The cutting unit of a harvester head, about 90 kg, hangs on two fixed sleeves and slides along them to find the stem. The part wanted here stands between the frame's floor plate and the sliding unit.

Positions are from the upper sleeve's axis, across and up:

- The second sleeve is at (-18, -68), 70 mm away.
- Each sleeve has a shoulder of 36 mm and a pilot of 26 mm, 8 mm long, that has to be located here. An M20 bolt comes through the floor plate into each.
- The unit's slotted plate slides along the line of the sleeves. Its slot is 37 mm wide, and its running plane lies 20 mm off the floor.
- It must stay flat while the head is swung, jolted and stood upright.

One per head, 150 a year, in wet and grit.

The running plane sets the thickness at 20 mm, a stock plate, and nothing in the part needs depth beyond that. Laser-cut S355, welded to the floor, is enough for 90 kg.

The outline is a belt round three 30 mm radii. Two are centred on the sleeves. They give the pad at least 30 mm on each side there, so the sliding plate finds 11.5 mm or more of seat beside its 37 mm slot. The third is at (75, -68) and carries the face out to one side, because two bolts in a line give a narrow base against rocking.

Both holes are drilled 26.5 mm right through. That takes the 26 mm pilots with 0.5 mm of play and leaves the M20 bolts free, so the pilots locate the sleeves and the bolts only clamp. The holes are drilled in a jig, since their pitch must suit the floor plate.

The model, in CadQuery:

```python
"""Mount pad, seen from the sliding unit. The upper sleeve's axis is at (10, 368); z = 0 lies on the floor plate."""

import math
import cadquery as cq


def polar(radius, angle, centre=(0, 0)):
    return centre[0] + radius * math.cos(math.radians(angle)), centre[1] + radius * math.sin(math.radians(angle))


MOUNT_T = 20
FLOAT_LEAN = 15
MOUNT_AT = (10, 368)
MOUNT_PITCH = 70
PILOT_D = 26
MOUNT_BOLTS = [polar(MOUNT_PITCH, 270 - FLOAT_LEAN, MOUNT_AT), MOUNT_AT]
MOUNT_PAD = [MOUNT_BOLTS[0], (85, 300), MOUNT_AT]
PAD_RADIUS = 30

result = (
    cq.Workplane("XY")
    .polyline(MOUNT_PAD)
    .close()
    .offset2D(PAD_RADIUS, "arc")
    .extrude(MOUNT_T)
    .faces(">Z")
    .workplane(origin=(0, 0, 0))
    .pushPoints(MOUNT_BOLTS)
    .hole(PILOT_D + 0.5)
)
```
